- Job: a lid on a robot's elbow housing. Cable plugs and the rear of a motor's encoder are reached through it.
- Datum: elbow axis at the housing's middle; x forward, y left, z up.
- The housing has a flat seat at z 44, from x -22 to 68, open to both sides. It has M3 threads at x -4 and 57, y ±28.
- In front of x 68 the housing's roof goes on, at z 57.
- The encoder begins at x 63.5 and needs free room above it toward the front. Plugs stand up to about z 46 near x 48.
- The housing turns between two cheeks at y ±40, and folds back until its roof nearly meets the fork's root: nothing above z 58.
- Seen by the public, white; IP40; 3,000 a year.

The lid fills a step in the housing, so its outside simply carries on the housing's rounded roof, at most 57 mm above the axis. It then clears the fork wherever the housing does.

I mould it in white PC-ABS V0 with 2.5 mm walls. It is 89.4 mm long at the seat, 0.3 mm short of the step at each end, and its end faces lean 1° for the mould.

The rear has a wall, but the front has none. A wall there would stand over the encoder, and the housing's own step closes that end anyway.

Four wells, 6.4 mm wide, sink the M3 heads. Each head rests 4 mm above the seat, on a boss that reaches down to the casting, so tightening the screws doesn't bend the roof.

The part in CadQuery (millimetres):

```python
"""Arm cover."""

import math
import cadquery as cq

DRAFT = 2
A4_SEAM = 152
ARM_ROWS = (
    (0, -52, 55, 38.4, 24, 16, 10, 88),
    (20, -49, 56.5, 38.4, 24, 16, 10, 88),
    (42, -36, 57, 38.4, 24, 14, 9, 88),
    (62, -24, 57, 38.2, 24, 13, 9, 87),
    (85, -20, 57, 38, 24, 13, 10, 86),
    (A4_SEAM + 3, -16.5, 56.5, 36.5, 24, 13, 11, 85),
)
ARM_ANGLES = (5, 25, 50)
ROW_STEP = 7
CLEAR = {2.5: 2.9, 3: 3.4, 4: 4.5, 5: 5.5, 8: 9}
ARM_SEAM, ARM_COVER_ENDS = 44, (-22, 68)
ARM_SCREWS = tuple((x, y) for x in (-4, 57) for y in (-28, 28))


def section(plane, back, front, half, radii, angles):
    """A link's cross-section: tangent arcs for face, knuckle, bevel, corner and crowned side, drafted from y = 0."""
    turns = [math.radians(a) for a in (DRAFT, *angles, 90)]
    runs = [cq.Vector(math.cos(b) - math.cos(a), math.sin(b) - math.sin(a)) for a, b in zip(turns, turns[1:])]
    depth, centre = (front - back) / 2, (front + back) / 2
    rest = cq.Vector(-depth, half) - sum((run * r for run, r in zip(runs[1:], radii)), cq.Vector())
    span = runs[0].cross(runs[-1]).z
    radii = (rest.cross(runs[-1]).z / span, *radii, runs[0].cross(rest).z / span)
    quarter = [cq.Vector(depth, 0)]
    for r, a, b in zip(radii, turns, turns[1:]):
        hub = quarter[-1] - cq.Vector(math.cos(a), math.sin(a)) * r
        quarter += [hub + cq.Vector(math.cos(t), math.sin(t)) * r for t in ((a + b) / 2, b)]
    flank = [(p.x, p.y) for p in quarter[:-2]]
    side = [*flank, (0, half), *((-x, y) for x, y in flank[::-1])]
    points = [(centre + x, y) for x, y in side + [(x, -y) for x, y in side[-2::-1]]]
    outline = cq.Workplane(plane).moveTo(*points[0])
    for middle, end in zip(points[1::2], points[2::2]):
        outline = outline.threePointArc(middle, end)
    return outline.close().val()


def evened(rows):
    """Rows at even steps, on curves that pass through the given ones, start and end level, and never overshoot."""
    rates = [[(v - u) / (b[0] - a[0]) for u, v in zip(a, b)] for a, b in zip(rows, rows[1:])]
    level = [1] + [0] * (len(rows[0]) - 1)
    slopes = [level, *([2 * p * q / (p + q) if p * q > 0 else 0 for p, q in zip(a, b)] for a, b in zip(rates, rates[1:])), level]
    length = rows[-1][0] - rows[0][0]
    count, out = math.ceil(length / ROW_STEP), []
    for i in range(count + 1):
        at = rows[0][0] + length * i / count
        k = max(n for n in range(len(rows) - 1) if rows[n][0] <= at)
        h = rows[k + 1][0] - rows[k][0]
        t = (at - rows[k][0]) / h
        out.append([(1 + 2 * t) * (1 - t) ** 2 * a + t * (1 - t) ** 2 * h * p + t * t * (3 - 2 * t) * b + t * t * (t - 1) * h * q
                    for a, b, p, q in zip(rows[k], rows[k + 1], slopes[k], slopes[k + 1])])
    return out


def skin(wall=0):
    """The arm's outer body, lofted through its rows and closed by a barrel about the axis at its start; with wall, the room inside."""
    rows, wires = evened(ARM_ROWS), []
    for k, (at, back, front, half, *radii, crown) in enumerate(rows):
        before, after = rows[max(k - 1, 0)], rows[min(k + 1, len(rows) - 1)]
        inset = [wall * math.hypot(1, (after[i] - before[i]) / (after[0] - before[0]) * (0 < k < len(rows) - 1)) for i in (1, 2, 3)]
        radii = [max(r - max(inset), 2) for r in radii]
        plane = cq.Plane(origin=(at, 0, 0), xDir=(0, 0, 1), normal=(1, 0, 0))
        wires.append(section(plane, back + inset[0], front - inset[1], half - inset[2], radii, (*ARM_ANGLES, crown)))
    body = cq.Solid.makeLoft(wires)
    hub = cq.Vector(rows[0][0], 0, (rows[0][1] + rows[0][2]) / 2)
    upper = cq.Solid.makeBox(200, 200, 200, hub - cq.Vector(100, 100, 0))
    half_face = cq.Face.makeFromWires(wires[0]).intersect(upper).Faces()[0]
    barrel = cq.Solid.revolve(half_face, 180, hub, hub - cq.Vector(0, 1, 0))
    return cq.Workplane(obj=body).union(cq.Workplane(obj=barrel))


COVER_WALL, COVER_GAP = 2.5, 0.3
WELL = {3: 6.4, 4: 8.6}
SCREW, HEAD = 3, 4

back, front = ARM_COVER_ENDS
bound = (
    cq.Workplane("XY", origin=((back + front) / 2, 0, ARM_SEAM))
    .rect(front - back - 2 * COVER_GAP, 100)
    .extrude(25, taper=1)
)
room_bound = bound.intersect(bound.translate((COVER_WALL, 0, 0)))  # open in front, over the A4 encoder

well = (
    cq.Workplane("XZ")
    .polyline([
        (0, -1),
        (CLEAR[SCREW] / 2, -1),
        (CLEAR[SCREW] / 2 + 0.1, HEAD),
        (WELL[SCREW] / 2, HEAD),
        (WELL[SCREW] / 2 + 0.3, HEAD + 20),
        (0, HEAD + 20),
    ])
    .close()
    .revolve(360, (0, 0), (0, 1))
)
boss_radius = (WELL[SCREW] + 3) / 2
boss = cq.Workplane(obj=cq.Solid.makeCone(boss_radius, boss_radius + 25 * math.tan(math.radians(1)), 25))

# The cover as a solid, with its screw wells.
outside = skin().intersect(bound)
# The hollow under the cover, less its screw bosses.
room = skin(COVER_WALL).intersect(room_bound)
for x, y in ARM_SCREWS:
    outside = outside.cut(well.translate((x, y, ARM_SEAM)))
    room = room.cut(boss.translate((x, y, ARM_SEAM)))

result = outside.cut(room)
```
